Behind the rear wall of a firefighting robot, a wafer valve is clamped between two flanges. This one ends the pipe that comes out of the hull.
- Valve: DN65 PN16, so 185 mm across, with four M16 bolts on a 145 mm circle, at 45 degrees to the vertical.
- The bolts come from the far side of the valve and reach 19 mm past its near face.
- Pipe: 76 mm outside, stainless 304, ending 2 mm short of the valve's face.
- The hull's wall is 35 mm from the valve's face, and the flange must fit between them.
- Water at 8 bar, proof 12 bar; always wet, outdoors.
- One a robot, 100 a year.

The pipe is 304, so the flange is too, and the two are welded. It is a flat disc, laser cut from 15 mm plate with a 76.3 mm bore that slips over the pipe. As the pipe stops 2 mm short of the face, there is room for a bead inside that stays clear of the valve's seat.

Of the 35 mm between valve and hull, 15 mm of plate leaves 20 mm free. An M16 nut is nearly 15 mm high and could hardly be held there. The four holes are therefore tapped M16, and the bolts are turned from the open side only. They engage over the full 15 mm, close to one diameter. At 12 bar the water parts the joint with 1.2 × 4,536 mm² = 5.4 kN, or 1.4 kN a bolt, which is little for M16.

CAD program (OpenSCAD, mm):

```openscad
// Feed flange.

$fn = 192;

FEED_D = 76;
FEED_FLANGE_T = 15;
FEED_PCD = 145;

holes = 16;
eps = 0.01;

module bolt_circle(d, count, start = 0) {
    for (i = [0 : count - 1])
        rotate([0, 0, start + 360 * i / count])
            translate([d / 2, 0, 0])
                children();
}

difference() {
    cylinder(h = FEED_FLANGE_T, r = 92.5);

    translate([0, 0, -eps])
        cylinder(h = FEED_FLANGE_T + 2 * eps, r = FEED_D / 2 + 0.15);

    bolt_circle(FEED_PCD, 4, 45)
        translate([0, 0, -eps])
            cylinder(h = FEED_FLANGE_T + 2 * eps, r = holes / 2);
}
```
